A robot's turret turns ±170° on its base and needs a block that meets a fixed stop just beyond each end.

Heights are from the floor, radii from the waist axis. The turret's rim offers a flat 97 mm wide at radius 192, with its middle at height 219.5. On that line it can take M8 threads and 8 mm dowels. The fixed stop lies exactly opposite at zero. It is a radial pin in a rubber sleeve of 28 mm diameter, centred at height 195 and covering radii 188 to 206. Below the rim the block sweeps over a box whose roof is at 188, and past a drum that reaches radius 191.

The waist drive can push with 11 kN at the sleeve. In a full-speed crash the pin bends at about 25 kN; the block may be marked but must stay on. We need 300 a year.

Contact must come after 170° on both sides. With a tongue 24 mm wide and a 28 mm sleeve, the two meet (12 + 14) / 198 rad, or 7.5°, short of half a turn. That is 172.5°.

The block is a T cut by laser from 12 mm S235 plate, then drilled. It covers radii 192 to 204, within the sleeve's length. The tongue ends at height 191.5, past the sleeve's centre and 3.5 mm above the box.

Its root is 15.5 mm above the contact. At 11 kN the stress is 11,000 × 15.5 / (12 × 24² / 6) = 148 MPa. At 25 kN the moment is 388 N m against a full plastic moment of 406, and shear takes a little off that, so a crash may bend the tongue slightly.

Two M8 screws at ±18 mm clamp it. Two 8 mm dowels at ±35 take the shear, and their wide spacing resists the tipping moment. Their holes are reamed through block and turret together, once the screws are tight.

The model, in FreeCAD:

```python
"""Waist dog. The origin is the middle of the turret's flat, at radius 192 and height 219.5; y is up, and z points out from the waist axis."""

import FreeCAD as App
import Part
from FreeCAD import Vector

DOG_THICK = 12
CORNER_RADIUS = 3
BOLT_CLEARANCE = 9  # M8
DOWEL = 8
DOG_BOLTS = [(-18, 0), (18, 0)]
DOG_DOWELS = [(-35, 0), (35, 0)]


def dog_blank():
    points = [(-44, 12), (-44, -9), (-12, -9), (-12, -28), (12, -28), (12, -9), (44, -9), (44, 12)]
    edge = Part.makePolygon([Vector(x, y, 0) for x, y in [*points, points[0]]])
    body = Part.Face(edge).extrude(Vector(0, 0, DOG_THICK))
    corners = [e for e in body.Edges if abs(e.CenterOfMass.z - DOG_THICK / 2) < 1e-6]
    return body.makeFillet(CORNER_RADIUS, corners)


def drilled(d, points):
    """Through holes of one diameter."""
    return [Part.makeCylinder(d / 2, DOG_THICK + 2, Vector(x, y, -1)) for x, y in points]


DOG_HOLES = [*drilled(BOLT_CLEARANCE, DOG_BOLTS), *drilled(DOWEL, DOG_DOWELS)]

plate = dog_blank().cut(DOG_HOLES)

result = plate
Part.show(result)
```
